In a small robot joint, a thin steel gear cup (flexspline) is screwed to the end of an aluminium output hub. Something between the two must also hold the inner ring of the output bearing on that hub. Design that piece.

Datum: the bearing's rear end face, on the axis, with z toward the cup.
- Bearing: bore 20 mm. Its inner ring reaches 27.7 mm diameter; the outer ring starts at 27.8 mm and must stay free.
- A shim ring, 20 × 23 mm and about 0.2 mm thick, lies on the inner ring.
- The hub ends at z = −1.3 mm. It has six M3 threads on a 13 mm circle, and an 8 mm spigot that goes on to centre the cup.
- The cup's boss is 18 mm across, with matching holes. It may seat anywhere up to z = 4 mm.
- Screws: class 12.9, tightened to 2 N m.
- Torque: 5 N m rated, 11 N m peak, in grease.
- 450 a year.

The piece has two jobs: pass torque by friction under the screws, and press on the bearing ring with a thin rim.

Each M3 pulls about 2 / (0.2 × 0.003) = 3.3 kN. On degreased faces, six of them hold 0.15 × 6 × 3.3 kN × 6.5 mm = 19 N m, against 11. With grease between the faces, at about 0.1, they would hold only 13 N m, so hub, disc and boss must be degreased before they are screwed together. That preload squeezes the disc, so it lies solid between hub and boss. I choose 42CrMo4, because the overhanging rim bends about a third as much as an aluminium one.

It is a plain turned disc. A 19.8 mm spigot, 1.5 mm deep, enters the bearing's bore and lands on the hub. That depth equals the 1.3 mm step plus the shim, so hub and ring seat together, and the shim takes up the error. The rim is 23 mm across and 2 mm thick. It covers the shim and stays 2.4 mm clear of the outer ring all round.

The bore is 8.1 mm, so the hub's spigot centres the cup and not the disc. Six 3.3 mm holes pass the screws.

The part in FreeCAD (millimetres):

```python
"""Clamp disc 11. A steel disc that lies flat and solid between hub and flexspline; its rim clamps the bearing's inner ring through a shim.
Here z = 0 is the rim's face on the shim, 0.2 above the bearing's rear end face; +z points toward the cup."""

import math
import FreeCAD as App
import Part
from FreeCAD import Vector

FAR = 400  # a cut that runs right through
PILOT_PLAY = 0.1
CLAMP_T = 2
CLAMP_SPIGOT = 1.5

GEAR_BORE = 8
ROLLER_BORE = 20
FLANGE_D = 25
BOSS_COUNT, BOSS_THREAD, BOSS_PCD = 6, 3, 13


def holes(points, d, start=-FAR, end=FAR):
    return [Part.makeCylinder(d / 2, end - start, Vector(x, y, start)) for x, y in points]


def circle(count, pcd, turn=0.5):
    angles = [(k + turn) * math.tau / count for k in range(count)]
    return [(pcd / 2 * math.cos(a), pcd / 2 * math.sin(a)) for a in angles]


bore, spigot, od = GEAR_BORE + PILOT_PLAY, ROLLER_BORE - 2 * PILOT_PLAY, FLANGE_D - 2

disc = Part.makeCylinder(od / 2, CLAMP_T)
disc = disc.fuse(Part.makeCylinder(spigot / 2, CLAMP_SPIGOT, Vector(0, 0, -CLAMP_SPIGOT))).removeSplitter()

# outer edges of the two end faces
rims = [e for e in disc.Edges
        if any(abs(e.CenterOfMass.z - z) < 1e-3 for z in (-CLAMP_SPIGOT, CLAMP_T))]
disc = disc.makeChamfer(0.3, rims)

disc = disc.cut(holes([(0, 0)], bore) + holes(circle(BOSS_COUNT, BOSS_PCD, 0), BOSS_THREAD + 0.3))

result = disc
Part.show(result)
```
